The rear bearing of a servo motor has to slide lengthwise in its housing as the shaft warms, yet the housing is cast aluminium and would wear. A lining is wanted between them, 20,000 a year.

From the floor of the housing's bore:
- Housing: bore 51 H6, 16.8 mm deep, in a boss 58 mm across; up to 80 °C.
- Bearing: 47 mm outside, 14 mm wide, its rear face 2.5 mm from the floor. Behind it sit a spring washer and a shim, both under 47 mm across, pushing with 90 N.
- The bearing's ring should have about 0.01 mm of play and carries 1350 N across.
- The lining may not move in the housing.

Sliding steel on steel, ground smooth, answers the wear, and C45 is hard enough as supplied. The piece is turned from tube, then ground inside and out.

The outside is 51.07 mm, a 0.07 mm press fit. Aluminium outgrows steel by about 0.03 mm on this diameter between 20 and 80 °C, so 0.04 mm of grip is left when hot in the smallest bore that H6 allows. The largest is 0.019 mm wider and leaves 0.02 mm. That still holds about 600 N (2.3 MPa × 2,690 mm² × 0.1), three times the drag of the sliding bearing, 0.15 × 1350 = 200 N.

Pressing in squeezes the 2 mm wall and closes the bore by up to an estimated 0.04 mm. The bore is therefore ground to 47.05 mm and ends near 47.01 mm where it closes most. That is the cold size in the smallest housing bore: at 80 °C the squeeze eases with the grip to 0.04 × 0.04 / 0.07 = 0.023 mm, and the play there grows from 0.01 to about 0.03 mm. In the largest the squeeze is 0.029 mm cold and 0.011 mm hot, which leaves 0.02 and 0.04 mm of play. So the 0.01 mm asked for is missed when hot, and a smaller bore is no cure: 0.02 mm less would pinch the ring when cold. The bore must be ground to 47.01 mm only after the liner is pressed in, which gives 0.01 mm cold in every housing and about 0.03 mm hot; the buyer has still to say whether that hot play will do.

The cold squeeze of 0.04 mm means 0.04 / 49 × 210,000 = 170 MPa in the wall, which C45 bears.

The length of 16.8 mm fills the housing's bore, so the washer and shim run on steel too. Chamfers lead the liner into the housing and the bearing into the liner.

The part in FreeCAD (millimetres):

```python
"""Bearing liner. A hard-wearing seat for the floating bearing, as ground, before it is pressed in."""

import FreeCAD as App
import Part
from FreeCAD import Vector

LEAD_IN = 0.5
FLANGE_L = 17
FRAME_L = 38.5
BRACKET_AT = FLANGE_L + FRAME_L
REAR_BOSS_START = 4
REAR_BEARING = (20, 47, 14, 28.6)  # 6204
REAR_BEARING_AT = 59.8
REAR_SEAT_PLAY = 0.01  # the outer ring floats in a steel liner, with this play once that is pressed in
LINER_D = 51
LINER_FIT = 0.07  # in the smallest bore; at 80 C still 0.04 tight there, and 0.02 in the largest
LINER_CLOSURE = 0.04  # pressing it in closes its bore by this much at the bearing's rear edge
WAVE_WASHER = (39.2, 46.6, 0.6, 2.2)  # bore, outside, sheet, working height
SHIM = (37, 46.7, 0.3)  # DIN 988 37 x 47
REAR_SEAT_END = REAR_BEARING_AT + REAR_BEARING[2] + WAVE_WASHER[3] + SHIM[2] - BRACKET_AT
LINER_L = REAR_SEAT_END - REAR_BOSS_START


def turned(points):
    """The solid of revolution about z of an outline given as (radius, z)."""
    outline = Part.makePolygon([Vector(radius, 0, z) for radius, z in points + points[:1]])
    return Part.Face(outline).revolve(Vector(0, 0, 0), Vector(0, 0, 1), 360)


def liner_outline():
    """Bore and outside (radius, z) from the mouth at z = 0; the far end goes into the housing first, down to the floor of its bore."""
    bore, rim = (REAR_BEARING[1] + REAR_SEAT_PLAY + LINER_CLOSURE) / 2, (LINER_D + LINER_FIT) / 2
    return [(bore + LEAD_IN, 0), (bore, LEAD_IN), (bore, LINER_L)], [(rim - 0.3, 0), (rim, 0.3), (rim, LINER_L - LEAD_IN), (rim - LEAD_IN, LINER_L)]


bore, outside = liner_outline()

result = turned(bore + outside[::-1])
Part.show(result)
```
